- Joins a track sprocket to its drive shaft on a tracked robot.
- Datum: the shaft's shoulder, 40 mm in diameter. Distances run outward from it.
- Shaft: 35.03 mm in diameter and 49.5 mm long. Two opposite keys, 10 mm wide and 45 mm long with round ends, stand 3 mm proud, with their middles at 25 mm. A 50 mm washer with an M12 bolt closes the end.
- Sprocket: 19 mm plate with its mid-plane at 25 mm, a 57 mm bore and ten M8 threads on an 80 mm circle. Spoke windows begin at a radius of 57 mm.
- Peak torque 322 N m, both ways, with 5.2 kN of track pull across the shaft.
- Mud and shocks.
- 120 a year.

Torque reverses at every turn, so nothing may rock. The 35 mm bore is pressed onto the shaft with 0.03 mm of interference, and the keys carry the torque. At 17.5 mm radius 322 N m is 18.4 kN. Two keys share it over 35 x 3 mm each, which is 88 MPa, or 175 if one key does all the work. C45 takes either.

A sleeve of 57 mm centres the sprocket and carries the track's pull, leaving 7.7 mm of steel over each keyway. Outside the sprocket is a flange, 104 mm across and 12 mm thick, with ten 9 mm holes. It stays inside the spoke windows, and its screws are driven from outside.

The hub is 50 mm long, half a millimetre more than the shaft's seat, so the end washer presses on the hub and holds it against the shoulder. It is turned from a sawn blank. Both keyways are broached right through, then the flange is drilled. The price is that a new sprocket means drawing the hub off.

The model, in OpenSCAD:

```openscad
// Sprocket hub, about the shaft's axis. z runs outward, and the shaft's shoulder lies at z = 77.

$fn = 180;

HEAVY = 19.05;
CLEAR_8 = 9;  // clearance hole
HALF = 275;
GAUGE = 754;
SPROCKET_W = GAUGE / 2 - HALF;
HUB_W = [77, 127];
HUB_D = 35;
HUB_PCD = 80;
HUB_BOLTS = 10;
HUB_FLANGE = 12;
SLEEVE_D = 57;
KEY_B = 10;
HUB_FACE = SPROCKET_W + HEAVY / 2;
KEYWAY = 3.3;
eps = 0.1;

// The point at a distance from p towards q.
function toward(p, q, distance) =
    let (d = [q[0] - p[0], q[1] - p[1]])
    [p[0], p[1]] + distance * d / norm(d);

// The points of a turned section; [r, z, c] is a corner with a chamfer of c.
function chamfered(section) =
    let (n = len(section))
    [for (k = [0 : n - 1])
        let (p = section[k])
        each len(p) == 3
            ? [toward(p, section[(k + n - 1) % n], p[2]),
               toward(p, section[(k + 1) % n], p[2])]
            : [p]];

module turned(section) {
    rotate_extrude()
        polygon(chamfered(section));
}

module keyways() {
    length = HUB_W[1] - HUB_W[0] + 2 * eps;
    translate([-HUB_D / 2 - KEYWAY, -KEY_B / 2, HUB_W[0] - eps])
        cube([HUB_D + 2 * KEYWAY, KEY_B, length]);
}

module bolt_holes() {
    for (k = [0 : HUB_BOLTS - 1])
        rotate([0, 0, 18 + 360 * k / HUB_BOLTS])
            translate([HUB_PCD / 2, 0, HUB_FACE - eps])
                cylinder(d = CLEAR_8, h = HUB_FLANGE + 2 * eps);
}

difference() {
    turned([
        [HUB_D / 2, HUB_W[0], 0.5],
        [SLEEVE_D / 2 - 0.025, HUB_W[0], 1],
        [SLEEVE_D / 2 - 0.025, HUB_FACE],
        [52, HUB_FACE, 0.5],
        [52, HUB_FACE + HUB_FLANGE, 2],
        [27, HUB_FACE + HUB_FLANGE],
        [27, HUB_W[1], 0.5],
        [HUB_D / 2, HUB_W[1], 0.5],
    ]);
    keyways();
    bolt_holes();
}
```
